- A ceramic window protects the obstacle radar in a firefighting robot's front. This part holds the window on from outside.
- Centre of the window is zero; sizes are width × height in mm.
- Window: 130 × 90 × 5, corners 6, brittle, with a soft graphite gasket on each face. It has 6 mm holes at ±55, ±35.
- The radar behind has M5 threads at the same four places.
- The radar looks through a hole of 84 × 56, corners 6, in the front plate. Seen from ahead, no metal may cover that hole.
- Pressure on the ceramic must be even.
- It faces flame at 1000 °C for half an hour, hose jets and flying debris.
- Yearly number: 60.

Screw heads straight on ceramic would crack it, so a flat steel rim spreads their force through the graphite gasket. It is 3 mm heat-resistant stainless 310S, cut by laser, with no bends; 304 would scale fast in flame at 1000 °C.

The outline copies the window, 130 × 90 mm with 6 mm corners, so no ceramic edge stands out to be struck. The opening is 84 × 56 mm, the same as in the front plate, and covers none of it; standing further out, the rim trims only the widest angles of view. That makes the rim 23 mm wide at the ends and 17 mm above and below, which covers the gasket fully.

Four 5.5 mm holes at ±55, ±35 pass long M5 screws through the whole stack into the radar. One set of screws thus holds frame, window and radar.

CAD program (FreeCAD, mm):

```python
"""Radar frame."""

import FreeCAD as App
import Part
from FreeCAD import Vector

HULL_T = 3
RADAR_Z = 473
RADAR_SCREWS = [(y, RADAR_Z + z) for y in (-55, 55) for z in (-35, 35)]


def holes(shape, d, points, span):
    """Holes along z, from span[0] to span[1]."""
    return shape.cut([Part.makeCylinder(d / 2, span[1] - span[0], Vector(*p, span[0])) for p in points])


def window(shape, u, v, radius, span):
    """A rectangular cut-out with round corners."""
    centre = ((u[0] + u[1]) / 2, (v[0] + v[1]) / 2)
    return shape.cut(rounded_plate(u[1] - u[0], v[1] - v[0], radius, span[1] - span[0], centre, span[0]))


def rounded_plate(length, width, radius, t, centre=(0, 0), z=0):
    plate = Part.makeBox(length, width, t, Vector(centre[0] - length / 2, centre[1] - width / 2, z))
    corners = [e for e in plate.Edges if e.BoundBox.XLength < 0.001 and e.BoundBox.YLength < 0.001]
    return plate.makeFillet(radius, corners)


RADAR_PLATE = (130, 90, 6)
RADAR_HOLES = [(y, z - RADAR_Z) for y, z in RADAR_SCREWS]


def radar_rim(t):
    rim = rounded_plate(*RADAR_PLATE, t)
    rim = window(rim, (-42, 42), (-28, 28), 6, (0, t))
    return holes(rim, 5.5, RADAR_HOLES, (0, t))


result = radar_rim(HULL_T)
Part.show(result)
```
